Eight of these bars join the two end discs of a baby's rolling rattle. They form a cage round loose 29 mm balls, and the child picks the toy up by any one of them.

Requirements, measured from the middle of the bar:
- The discs' inner faces lie 55 mm to each side.
- Each disc has a blind, flat-floored hole, 10 mm in diameter and 10 mm deep, in line with the bar. The bar must be fixed there for good.
- The discs' spacing is set by blocks during assembly, so the bar must never touch both hole floors.
- Neighbouring bars are 30.2 mm apart, centre to centre. The gap must be at least 5 mm narrower than a ball and leave 15 mm for fingers.
- The grip may be up to 12 mm thick.
- Load: 90 N across the middle, or 90 N pulling along the bar.
- It gets chewed and wiped.

We need 8,000 a year.

With 8,000 to make, a plain rod sawn to length beats a bar with a thicker grip and turned-down ends. The holes then set the diameter: 9.9 mm, which leaves 0.05 mm a side for glue.

Beech with the grain lengthwise is strong enough. A 90 N load at the middle of the 110 mm span gives (90 x 110 / 4) / (π x 9.9³ / 32) = 26 MPa, and beech breaks at about 110 MPa. The gap between bars is 30.2 - 9.9 = 20.3 mm, so a ball is 8.7 mm too wide to pass and fingers still fit.

The length is 129 mm. Each end goes 9.5 mm into its hole and stops 0.5 mm short of the floor, which leaves room for spare glue and for error in sawing. A 1 mm chamfer leads each end in. Both ends are the same, so the bar fits either way round.

Smooth ends would not be fit to glue. With only 0.05 mm a side they trap air and glue in the blind hole, which can push the bar back out or leave the joint short of glue. So each end has a straight knurl along its last 8 mm, pressed in 0.3 mm deep at 1.2 mm pitch. Its 26 flutes let air and glue rise. The 1.5 mm just inside the hole's mouth stays plain, which keeps the flutes out of sight and leaves only that short way through the narrow gap.

The part in FreeCAD (millimetres):

```python
"""Dowel."""

import FreeCAD as App
import Part
from FreeCAD import Vector

SPAN = 110  # between the discs, set by spacer blocks while the glue cures
HOLE_D = 10
HOLE_DEPTH = 10  # blind, with a flat floor
GLUE_POCKET = 0.5  # under each dowel end, for spare glue and the scatter of lengths
GLUE_PLAY = 0.1  # the 10 mm rod comes sanded this much under size
DOWEL_CHAMFER = 1  # lead-in
FLUTE_L = 8  # a straight knurl on each buried end lets air and glue rise
FLUTE_PITCH = 1.2
FLUTE_DEPTH = 0.3  # pressed in
DOWEL_D = HOLE_D - GLUE_PLAY
DOWEL_L = SPAN + 2 * (HOLE_DEPTH - GLUE_POCKET)
FLUTES = round(3.1416 * DOWEL_D / FLUTE_PITCH)

# The flutes of one end, as round grooves centred on the rod's surface
flute = Part.makeCylinder(
    FLUTE_DEPTH, FLUTE_L, Vector(DOWEL_D / 2, 0, DOWEL_L / 2 - FLUTE_L)
)
knurl = [
    flute.rotated(Vector(0, 0, 0), Vector(0, 0, 1), (i + 0.5) * 360 / FLUTES)
    for i in range(FLUTES)
]

half = Part.makeCylinder(DOWEL_D / 2, DOWEL_L / 2)
end_edges = [e for e in half.Edges if e.CenterOfMass.z > DOWEL_L / 2 - 0.01]
half = half.makeChamfer(DOWEL_CHAMFER, end_edges).cut(knurl)

result = half.fuse(half.mirror(Vector(0, 0, 0), Vector(0, 0, 1)))
Part.show(result)
```
